- Job: hangs one centrifuge bucket by its cross pin, and slides 1.8 mm outward at speed so that the bucket can seat.
- Datum: the pin's centre at rest; x outward, z up.
- Pin: 3 × 23 mm, level. At speed it needs 1.1 mm of freedom inward.
- Cap at the pin's middle: tab 8 × 4.6 mm, widening to a 15 mm post below z = −5.
- Socket: oblong, 18 × 12 mm, floor at x = −22.5, floor corner radius 2 mm. From x = −3.6 outward there is 26 mm of width.
- Screw: shank 6.4 mm; head 11.6 mm, underside at x = −9, which must stop the part after 2.9 mm.
- Spring round the shank: 9.8 mm outside, 11.5 mm long at rest, under the screw's head.
- Loads: 63 N from the pin; its own weight at 24,000 rpm.
- A pin that isn't fully home must slide off.
- 900 a year.

Its own weight loads the screw at speed, so the hanger is 7075-T6, milled from flat bar and anodised for sliding.

The oblong shank has 0.15 mm of play in the socket and can't turn, which keeps the hooks level. A 2 mm chamfer clears the socket's corner radius. The spring sits in a 10.2 mm bore on a 2 mm rear wall. The step at the bore's mouth lies at x = −11.9, so it meets the screw's head after 2.9 mm.

In front, two hooks span 25.4 mm. Their groove is 23.6 mm long, 0.3 mm more than the pin at each end, and reaches back to x = −2.7, which leaves the pin 1.2 mm inward. The lips rise to a sharp crest at z = 0.9 and slope down and outward from there, so a pin resting on them slides off. A round gap of 16.5 mm lets the cap's post through.

CAD program (OpenSCAD, mm):

```openscad
// Hanger.

$fn = 96;
eps = 0.01;

STROKE = 1.8;  // outward, until the bucket is seated
PIN_D = 3;
SOCKET_W = 18;
SOCKET_H = 12;
SOCKET_PLAY = 0.15;
HANGER_BACK = -22.5;
HANGER_WALL = 2;
HANGER_BORE = 10.2;
HANGER_HOLE = 6.6;
SHANK_LEAD = 2;
FORK_BACK = -3.6;
FORK_FRONT = 4;
FORK_W = 25.4;
FORK_GAP = 16.5;
THROAT_W = 12.7;
LIP_TOP = 1;
LIP_SLOPE = 2.5;  // the slope runs to a sharp crest at the groove
GROOVE_D = 3.175;  // the groove runs on inward, so that the pin lies free once the bucket is seated
GROOVE_L = 23.6;
GROOVE_BACK = -2.7;
OVERRUN = 1.1;  // of the hanger past its stroke, to the screw's head; body and bucket stretch 0.55 at top speed
SPRING_L = 11.5;
SHANK_W = SOCKET_W - SOCKET_PLAY;
SHANK_H = SOCKET_H - SOCKET_PLAY;
SCREW_SHANK_L = HANGER_WALL + SPRING_L;
THROAT_X = HANGER_BACK + SCREW_SHANK_L - STROKE - OVERRUN;

half = SHANK_H / 2;

module shank() {
    length = FORK_BACK - HANGER_BACK + eps;
    translate([HANGER_BACK, 0, 0])
        rotate([90, 0, 90])
            hull()
                for (side = [-1, 1])
                    translate([side * (SHANK_W - SHANK_H) / 2, 0, 0]) {
                        cylinder(h = SHANK_LEAD, r1 = half - SHANK_LEAD, r2 = half);
                        translate([0, 0, SHANK_LEAD])
                            cylinder(h = length - SHANK_LEAD, r = half);
                    }
}

module fork() {
    translate([FORK_BACK, 0, 0])
        rotate([90, 0, 90])
            linear_extrude(FORK_FRONT - FORK_BACK)
                hull()
                    for (side = [-1, 1])
                        translate([side * (FORK_W - SHANK_H) / 2, 0])
                            circle(half);
}

// the lips slope down and outward, so that a missed pin slides off
module lip_cut() {
    rotate([90, 0, 0])
        linear_extrude(FORK_W + 2 * eps, center = true)
            polygon([
                [FORK_FRONT + eps, LIP_TOP - LIP_SLOPE - eps],
                [FORK_FRONT + eps, half + eps],
                [GROOVE_BACK, half + eps],
                [GROOVE_BACK, LIP_TOP],
                [FORK_FRONT - LIP_SLOPE, LIP_TOP]
            ]);
}

// room for the cap's post between the hooks, and for the screw's head behind them
module throat() {
    linear_extrude(SHANK_H + 2 * eps, center = true) {
        translate([FORK_FRONT, 0])
            circle(FORK_GAP / 2);
        translate([THROAT_X, -THROAT_W / 2])
            square([-THROAT_X, THROAT_W]);
    }
}

// blind at both ends
module groove() {
    r = GROOVE_D / 2;
    hull()
        for (x = [GROOVE_BACK + r, 0], y = [-1, 1] * (GROOVE_L / 2 - r))
            translate([x, y, r - PIN_D / 2]) {
                sphere(r);
                cylinder(h = half, r = r);
            }
}

module screw_hole() {
    translate([HANGER_BACK - eps, 0, 0])
        rotate([0, 90, 0])
            cylinder(h = HANGER_WALL + 2 * eps, d = HANGER_HOLE);
    translate([HANGER_BACK + HANGER_WALL, 0, 0])
        rotate([0, 90, 0])
            cylinder(h = THROAT_X - HANGER_BACK - HANGER_WALL + eps, d = HANGER_BORE);
}

difference() {
    union() {
        shank();
        fork();
    }
    lip_cut();
    throat();
    groove();
    screw_hole();
}
```
